When a wall printer stands idle, its nozzles need a lid against daylight, which hardens the UV ink, and against dust; the user puts it on and takes it off by hand. The flat front has two flush magnets of 6 mm, 36 mm apart across the width, and centred between them is a field of nozzle openings 26 mm wide and 47 mm high, set back 0.5 mm, with lamp windows starting 31 mm above and below the centre that stay uncovered. While printing, the lid waits on the head's roof on an equal pair of magnets, where the head may hang upside down and an emergency stop can pull the lid away at up to 35 m/s², gravity included; 60 a year.

The magnets are in the head, so the lid itself only has to be magnetic and not rust. Stainless 430 is both, while the common grade 304 would hardly stick. I cut it by laser from 2 mm brushed sheet and tumble the edges, since it is handled every day.

A square of 56 mm with 4 mm corners laps the nozzle field by 4.5 mm above and below and by 15 mm at the sides. It stops 3 mm short of the lamp windows. The nozzles lie 0.5 mm back, so a flat plate never touches them.

The lid weighs 56 × 56 × 2 mm³ × 7.75 g/cm³ = 49 g. In an emergency stop it pulls with 0.049 × 35 = 1.7 N, or 0.9 N per magnet. A pull test should confirm the hold.

CAD program (build123d, mm):

```python
"""Nozzle cover."""

from build123d import *

X, Y, Z = Vector(1, 0, 0), Vector(0, 1, 0), Vector(0, 0, 1)
ORIGIN = (0, 0, 0)
LID_SIZE = (56, 56)
LID_T = 2


def facing(at, way, x_dir=None):
    """A plane at a point, with its normal along way."""
    return Plane(Vector(at), x_dir=x_dir or (Y if abs(way.X) > 0.9 else X), z_dir=way)


def pad(at, way, size, r, depth, mode=Mode.ADD):
    """A rectangle with round corners, extruded along way."""
    with BuildSketch(facing(at, way), mode=Mode.PRIVATE) as shape:
        RectangleRounded(*size, r) if 2 * r < min(size) else SlotOverall(max(size), min(size), rotation=90 * (size[1] > size[0]))
    extrude(shape.sketch, depth, dir=way, mode=mode)


with BuildPart() as cover:
    pad(ORIGIN, Z, LID_SIZE, 4, LID_T)

result = cover.part
```
